We need the upper housing of a micro servo: it covers the gears, guides the output and carries the mounting. In mm; datum under the case's middle, y lengthwise, z up.

- Chassis: seam z 14, outline 10.9 by 22.1; its deck, 8.84 by 19.64, rises to z 14.5.
- Screws 1.0 at (±3.8, −9.4) and (±4.1, 9.95), tips at z 16.7 and 16.5.
- Wheels of radius 4.72 at y −0.6 (to z 18.6) and 4.71 at y 5.2 (to z 22.5).
- Gear pin 1.0, y −0.6, top z 23.85; its pinion, radius 1.77, to z 22.65.
- Output journal 4.4, y 5.2; horn underside z 24.9.
- Stop lug: radii 2.95 to 4.3, 40° wide, top z 23.6; ±90° from +y.
- Mounting face z 14: grommet seats 4.6 on 28.6 centres, plate 2 thick.
- Label 9.5 by 5.4 by 0.1, y −7.3.

Journal load 41 N, stop torque 0.122 N·m. Yearly: 200,000.

The wheels nearly fill the width, so the walls are 1.0 mm at the sides but only 0.6 mm beside the wheels. PA6 fills such walls when moulded and also makes a plain bearing.

The output runs in a 4.45 mm bore through a roof 1.8 mm thick. Less the lead-in, 41 / (4.4 × 1.65) gives 5.6 MPa. The pin's upper end sits in a blind 1.01 mm seat with 0.3 mm free above it. One core forms seat and bore, which fixes their spacing.

A 220° track in the turret lets the 40° lug swing 90° each way. At the stop the lug presses with 34 N on about 1.1 mm², 30 MPa.

The grommet seats are open forks, so the lugs end at 32 mm overall. Ribs 1.2 mm high stand along their edges. The screws cut into 0.8 mm pilots, 4.8 mm deep, and the label lies in a recess of its own thickness.

The part in build123d (millimetres):

```python
"""Top case."""

from math import radians, tan
from build123d import *

WIDTH, LENGTH, DECK_Z = 10.9, 22.1, 20.1
CORNER_R = 0.9
SEAM_Z = 14.0  # upper seam and lug underside: the case is widest here
DRAFT = 0.5
EDGE_R, BLEND_R = 0.25, 0.15
OUTPUT_Y = 5.2
LUG_SPAN, LUG_T, LUG_EDGE_R, LUG_ROOT_R = 32.0, 2.0, 0.12, 0.5
FORK_CENTRES, FORK_D, FORK_TIP_R = 28.6, 4.6, 0.2
RIB_W, RIB_H, RIB_TOP_Y, RIB_FOOT_Y, RIB_R = 1.6, 1.2, 12.8, 13.5, 0.55
DIMPLE_AT, DIMPLE_D, DIMPLE_DEPTH, PIP_D = (3.9, 14.9), 0.8, 0.15, 0.35
SLOPE_Y, SLOPE_DROP = -6.8, 1.3
PAD_W, PAD_FOOT_W, PAD_Y, PAD_FOOT_Y, PAD_R = 10.1, 10.2, -10.3, -10.85, 0.5
LABEL_W, LABEL_L, LABEL_T, LABEL_Y, LABEL_R, LABEL_GAP = 9.5, 5.4, 0.1, -7.3, 0.2, 0.1
TURRET_D, SHOULDER_Z = 11.0, 23.6
CONE_D, PLATFORM_D, PLATFORM_Z = 10.0, 8.5, 24.5
BOSS_W, CAP_Y, CAP_D, CAP_Z = 5.8, -0.9, 3.0, 24.8
CENTRES = 5.8
PIN_Y = OUTPUT_Y - CENTRES  # 0.3 off the middle of its cap, so that full teeth clear the walls
LOCATING = 0.01
LEAD_IN = 0.15
PIN_D, PIN_L, PIN_Z, PIN_FLOAT = 1.0, 12, 11.85, 0.3
JOURNAL_D = 4.4
JOURNAL_PLAY = 0.05
TRAVEL, STOP_ARC, STOP_INNER_R, STOP_R, STOP_Z, STOP_BEVEL, STOP_PLAY = 90, 40, 2.95, 4.3, 23.6, 0.4, 0.15
WALL = 1.0
END_WALL = 1.2
WHEEL_ROOM_R, PINION_ROOM_R = 4.85, 2.05  # leaves 0.6 of wall beside the wheels
GEAR_ROOF_Z = 22.7
SCREW_D = 1.0
PILOT_DEPTH = 4.8
SCREW_BOSS_D = 2.2
PILOT_RATIO = 0.8
LONG_SCREWS = [(side * 3.8, -9.4) for side in (-1, 1)]
SHORT_SCREWS = [(side * 4.1, 9.95) for side in (-1, 1)]
UP = (Align.CENTER, Align.CENTER, Align.MIN)
DOWN = (Align.CENTER, Align.CENTER, Align.MAX)


def level(z):
    return Plane.XY.offset(z)


def lean(z):
    """What the draft takes off each side of the case at height z."""
    return abs(z - SEAM_Z) * tan(radians(DRAFT))


def drafted(plan, z0, z1, angle=DRAFT):
    """A plan, true to size at z0, run up or down to z1; it narrows on the way, or widens if the angle is negative."""
    with BuildPart() as prism:
        extrude(level(z0) * plan, amount=z1 - z0)
        draft([f for f in prism.faces() if abs(f.normal_at().Z) < 0.5], level(z0), angle if z1 > z0 else -angle)
    return prism.part


def case_prism(z0, z1, length=LENGTH, inset=0.0, r=CORNER_R):
    """The drafted outline of the case from z0, the end nearer the seam, to z1."""
    off = 2 * (inset + lean(z0))
    with BuildSketch() as plan:
        RectangleRounded(WIDTH - off, length - off, r - lean(z0))
    return drafted(plan.sketch, z0, z1)


def across(points, width=2 * WIDTH):
    """A side profile of (y, z) points, run across the case."""
    with BuildPart() as bar:
        with BuildSketch(Plane.YZ):
            Polygon(*points, align=None)
        extrude(amount=width / 2, both=True)
    return bar.part


def turned(points, y=0.0, rounds=()):
    """A profile of (r, z) points, turned about an upright axis; rounds: (index of a point, radius)."""
    with BuildPart() as body:
        with BuildSketch(Plane.XZ.offset(-y)) as profile:
            Polygon(*points, align=None)
            for k, radius in rounds:
                fillet(profile.vertices().sort_by_distance((*points[k], 0))[0], radius)
        revolve(axis=Axis((0, y, 0), (0, 0, 1)))
    return body.part


def stud(d, z0, z1, edge_r, y=0.0):
    """A round boss with a rounded edge, blended into the face at z0."""
    foot = d / 2 + 2 * BLEND_R
    return turned([(0, z0 - BLEND_R), (foot, z0 - BLEND_R), (foot, z0), (d / 2, z0), (d / 2 - 0.03, z1), (0, z1)], y, [(3, BLEND_R), (4, edge_r)])


def dimple(d, depth):
    """A shallow round dimple under z = 0, with a pip left in its middle."""
    with BuildPart() as hollow:
        Cone(d / 2 - depth, d / 2, depth, align=DOWN)
        with Locations((0, 0, -depth)):
            Cone(PIP_D / 2, PIP_D / 4, 0.7 * depth, align=UP, mode=Mode.SUBTRACT)
    return hollow.part


def lug_plate():
    with BuildPart() as lugs:
        with BuildSketch(mode=Mode.PRIVATE) as plan:
            RectangleRounded(WIDTH, LUG_SPAN, CORNER_R)
            with GridLocations(0, FORK_CENTRES, 1, 2):
                Circle(FORK_D / 2, mode=Mode.SUBTRACT)
            fillet([v for v in plan.vertices() if abs(v.X) < FORK_D / 2 and abs(v.Y) > LUG_SPAN / 2 - 0.01], FORK_TIP_R)
        add(drafted(plan.sketch, SEAM_Z, SEAM_Z + LUG_T))
        fillet(lugs.edges().group_by(Axis.Z)[-1], LUG_EDGE_R)
    return lugs.part


def rib_bar():
    """One bar whose two ends are the ribs on one side of the lugs."""
    foot, top = SEAM_Z + LUG_T - 2 * LUG_EDGE_R, SEAM_Z + LUG_T + RIB_H
    with BuildPart() as rib:
        add(across([(-RIB_FOOT_Y, foot), (RIB_FOOT_Y, foot), (RIB_TOP_Y, top), (-RIB_TOP_Y, top)], RIB_W))
        fillet(rib.edges().group_by(Axis.Z)[1], RIB_R)
        fillet(rib.edges().group_by(Axis.Z)[-1], LUG_EDGE_R)
    return rib.part


def pinion_boss():
    with BuildPart() as boss:
        for width, z0, z1 in ((BOSS_W + 4 * BLEND_R, DECK_Z - EDGE_R, DECK_Z), (BOSS_W, DECK_Z, SHOULDER_Z)):
            with BuildSketch(level(z0)):
                with Locations((0, (CAP_Y + OUTPUT_Y) / 2)):
                    SlotCenterToCenter(OUTPUT_Y - CAP_Y, width, rotation=90)
            extrude(amount=z1 - z0, taper=2 * DRAFT)
        fillet(boss.edges().group_by(Axis.Z)[-1], EDGE_R)
        fillet(boss.faces().filter_by(Plane.XY).sort_by(Axis.Z)[1].inner_wires()[0].edges(), BLEND_R)
        add(stud(CAP_D, SHOULDER_Z, CAP_Z, EDGE_R, CAP_Y))
    return boss.part


def top_case_skin():
    end, lug_z, slope_z = LENGTH / 2, SEAM_Z + LUG_T, DECK_Z - SLOPE_DROP
    with BuildPart() as skin:
        # Gear housing, falling toward the label end
        add(case_prism(SEAM_Z, DECK_Z))
        add(across([(-end, slope_z), (SLOPE_Y, DECK_Z), (SLOPE_Y, CAP_Z), (-end, CAP_Z)]), mode=Mode.SUBTRACT)
        fillet([e for e in skin.edges() if e.bounding_box().min.Z > lug_z and e.bounding_box().size.X < WIDTH - CORNER_R], EDGE_R)
        # Flat pad for the label
        for z, width, front in ((slope_z - 0.1, PAD_FOOT_W, PAD_FOOT_Y), (DECK_Z, PAD_W, PAD_Y)):
            with BuildSketch(level(z)):
                with Locations((0, (front + LABEL_Y + LABEL_L / 2) / 2)):
                    RectangleRounded(width, LABEL_Y + LABEL_L / 2 - front, PAD_R)
        loft(ruled=True)
        # Forked lugs with their ribs and root blends
        add(lug_plate())
        with GridLocations(WIDTH - RIB_W, 0, 2, 1):
            add(rib_bar())
        root = end - lean(lug_z + LUG_ROOT_R) - 0.01
        with BuildSketch(Plane.YZ):
            with Locations((0, lug_z)):
                Rectangle(2 * (root + LUG_ROOT_R), 2 * LUG_ROOT_R - 0.1)
            with Locations(*[(side * (root + LUG_ROOT_R), lug_z + LUG_ROOT_R - 0.01) for side in (-1, 1)]):
                Circle(LUG_ROOT_R, mode=Mode.SUBTRACT)
        extrude(amount=WIDTH / 2 - RIB_W + LUG_EDGE_R, both=True)
        # Turret, flush with the sides, and the capped boss over the gear pin
        foot, sunk = TURRET_D / 2 + 1.2 * BLEND_R, DECK_Z - 2 * EDGE_R
        add(turned([(0, sunk), (foot, sunk), (foot, DECK_Z), (TURRET_D / 2, DECK_Z), (TURRET_D / 2 - 0.04, SHOULDER_Z), (CONE_D / 2, SHOULDER_Z),
                    (PLATFORM_D / 2, PLATFORM_Z), (0, PLATFORM_Z)], OUTPUT_Y, [(3, BLEND_R), (4, EDGE_R), (6, EDGE_R)]))
        add(pinion_boss())
        add(case_prism(SEAM_Z, CAP_Z + 1, 2 * LUG_SPAN), mode=Mode.INTERSECT)
        with BuildSketch(level(DECK_Z)):
            with Locations((0, LABEL_Y)):
                RectangleRounded(LABEL_W + 2 * LABEL_GAP, LABEL_L + 2 * LABEL_GAP, LABEL_R + LABEL_GAP)
        extrude(amount=-LABEL_T, mode=Mode.SUBTRACT)
        with Locations((*DIMPLE_AT, lug_z)):
            add(dimple(DIMPLE_D, DIMPLE_DEPTH), mode=Mode.SUBTRACT)
    return skin.part


def mouth(x, y, z, d, way):
    """The lead-in of a hole of diameter d that opens at z and runs up (1) or down (-1) from there."""
    with BuildPart() as cone:
        with Locations(Location((x, y, z), (0 if way > 0 else 180, 0, 0))):
            Cone(d / 2 + LEAD_IN, d / 2, LEAD_IN, align=UP)
    return cone.part


def gear_room_plan(inset=0.0):
    """The inside of the top case at the seam, between its four screw bosses."""
    with BuildSketch() as plan:
        Rectangle(WIDTH - 2 * (WALL + inset), LENGTH - 2 * (END_WALL + inset))
        for x, y in LONG_SCREWS + SHORT_SCREWS:
            with Locations((x + WALL * x / abs(x), y + WALL * y / abs(y))):
                side = SCREW_BOSS_D + 2 * (WALL + inset)
                RectangleRounded(side, side, SCREW_BOSS_D / 2 + inset, mode=Mode.SUBTRACT)
    return plan.sketch


def sector(r, arc):
    """A sector about the origin, centred on +y."""
    with BuildSketch() as fan:
        with BuildLine():
            rim = CenterArc((0, 0), r, 90 - arc / 2, arc)
            Polyline(rim @ 1, (0, 0), rim @ 0)
        make_face()
    return fan.sketch


def stop_ring(z0, arc, play=0.0):
    """The stop lug, or with play its track: it rises outside the output bearing and is bevelled under the turret's cone."""
    inner, outer, top = STOP_INNER_R - play, STOP_R + play, STOP_Z + 1.3 * play
    with BuildPart() as ring:
        add(turned([(inner, z0), (outer, z0), (outer, top - STOP_BEVEL), (outer - STOP_BEVEL, top), (inner, top)]))
        extrude(level(z0) * sector(2 * STOP_R, arc), amount=top - z0, mode=Mode.INTERSECT)
    return ring.part


ceiling, end = DECK_Z - WALL, LENGTH / 2 - END_WALL
with BuildPart() as room:
    add(drafted(gear_room_plan(), SEAM_Z, ceiling))
    add(across([(-end, ceiling - WALL), (-end + 2 * WALL, ceiling), (-end, ceiling)]), mode=Mode.SUBTRACT)
    for y, top in ((PIN_Y, ceiling), (OUTPUT_Y, GEAR_ROOF_Z)):
        with Locations((0, y, SEAM_Z)):
            Cone(WHEEL_ROOM_R, WHEEL_ROOM_R - lean(top), top - SEAM_Z, align=UP)
    with BuildSketch(level(ceiling)):
        with Locations((0, (PIN_Y + OUTPUT_Y) / 2)):
            SlotCenterToCenter(CENTRES, 2 * PINION_ROOM_R, rotation=90)
    extrude(amount=GEAR_ROOF_Z - ceiling, taper=DRAFT)
    # Track of the stop lug: its two ends are the stops
    track = stop_ring(GEAR_ROOF_Z, 2 * TRAVEL + STOP_ARC, STOP_PLAY)
    with Locations((0, OUTPUT_Y, 0)):
        add(track)
with BuildPart() as case:
    add(top_case_skin())
    add(room.part, mode=Mode.SUBTRACT)
    # Output bearing through the whole roof, pin seat and pilot holes
    holes = [(0, OUTPUT_Y, GEAR_ROOF_Z, JOURNAL_D + JOURNAL_PLAY, PLATFORM_Z - GEAR_ROOF_Z),
             (0, PIN_Y, GEAR_ROOF_Z, PIN_D + LOCATING, PIN_Z + PIN_L + PIN_FLOAT - GEAR_ROOF_Z)]
    holes += [(x, y, SEAM_Z, PILOT_RATIO * SCREW_D, PILOT_DEPTH) for x, y in LONG_SCREWS + SHORT_SCREWS]
    for x, y, z, d, depth in holes:
        with Locations((x, y, z)):
            Cylinder(d / 2, depth, align=UP, mode=Mode.SUBTRACT)
        add(mouth(x, y, z, d, 1), mode=Mode.SUBTRACT)

result = case.part
```
